Crews change a drone's 3 kg battery by sliding it out on a flat carrier. Design that carrier.

Datum: bay centre, y to the rear.

- It runs in two grooves, 2.3 mm high, with their floors 71.3 mm either side of centre. The guides' inner faces are at ±67.5 and they span y = −72 to 72. At each end the grooves flare to a mouth that reaches from 0.25 to 11.75 mm above the shelf.
- Its rear edge stops at y = 104. The shelf below ends at y = −116.
- Two sprung lock pins with M6 threaded bodies stand at (±75, −104.5) and drop into the shelf.
- Batteries up to 190 x 120 mm, of different lengths, are held by 20 mm straps.
- Load: 90 N at 3 g. The shelf is 7.5 mm below; touching it at full load is tolerable.
- The rear edge must enter the grooves without being seen.
- Outdoors, 300 a year.

A flat carrier with many slots is routing work. I use 2 mm phenolic laminate, which fits the 2.3 mm grooves with 0.3 mm of play.

It is 142 mm wide and 215 mm long. Two ears at the front bring the width to 163 mm and hold the lock pins in 6.2 mm holes, clear of the guides. An 18 x 4 mm slot near the front edge can take a pull strap.

Fifty slots of 21 x 3 mm, in ten columns and five rows, take the straps for any battery size. The outermost end 66 mm from centre, so none runs into a groove.

The rear corners are cut by 2.5 mm and the lower rear edge is bevelled by 0.8 mm, to find the grooves.

The weak side is stiffness. Even without slots the middle would sag nearly 3 mm at 90 N, and the slots add to that. A soft load may press an edge onto the shelf.

CAD program (CadQuery, mm):

```python
"""Tray."""

import cadquery as cq

TRAY_T = 2
TRAY_W = 142
TRAY_Y = (-111, 104)
TRAY_CORNER, TRAY_BEVEL = 2.5, 0.8  # the rear edge leads into the guides
STRAP_X, STRAP_ROWS, STRAP_PITCH, STRAP_SLOT = (8.5, 17, 33, 49, 64.5), 5, 42, (21, 3)
PULL_Y, PULL_SLOT = -102, (18, 4)
PLUNGER_AT = (75, -104.5)
PLUNGER_EAR = 6.5
PLUNGER_D = 6


def both(x, y):
    return [(x, y), (-x, y)]


ears = (
    cq.Workplane("XY")
    .center(0, PLUNGER_AT[1])
    .slot2D(2 * (PLUNGER_AT[0] + PLUNGER_EAR), 2 * PLUNGER_EAR)
    .extrude(TRAY_T)
)
ear_top = PLUNGER_AT[1] + PLUNGER_EAR
inner_corners = cq.selectors.BoxSelector(
    (-TRAY_W / 2 - 1, ear_top - 1, -1), (TRAY_W / 2 + 1, ear_top + 1, TRAY_T + 1)
)
strap_points = [
    (px, (row - (STRAP_ROWS - 1) / 2) * STRAP_PITCH)
    for x in STRAP_X
    for px, _ in both(x, 0)
    for row in range(STRAP_ROWS)
]

tray = (
    cq.Workplane("XY")
    .pushPoints([(0, sum(TRAY_Y) / 2)])
    .rect(TRAY_W, TRAY_Y[1] - TRAY_Y[0])
    .extrude(TRAY_T)
    .edges("|Z").edges(">Y").chamfer(TRAY_CORNER)
    .union(ears)
    .edges("|Z").edges(inner_corners).fillet(3)
)
tray = (
    tray.faces("<Z").edges()
    .filter(lambda e: e.Center().y > TRAY_Y[1] - TRAY_CORNER)
    .chamfer(TRAY_BEVEL)
)

straps = cq.Workplane("XY").pushPoints(strap_points).slot2D(*STRAP_SLOT, 90).extrude(TRAY_T)
pull = cq.Workplane("XY").center(0, PULL_Y).slot2D(*PULL_SLOT).extrude(TRAY_T)
plungers = (
    cq.Workplane("XY").pushPoints(both(*PLUNGER_AT)).circle((PLUNGER_D + 0.2) / 2).extrude(TRAY_T)
)

result = tray.cut(straps).cut(pull).cut(plungers)
```
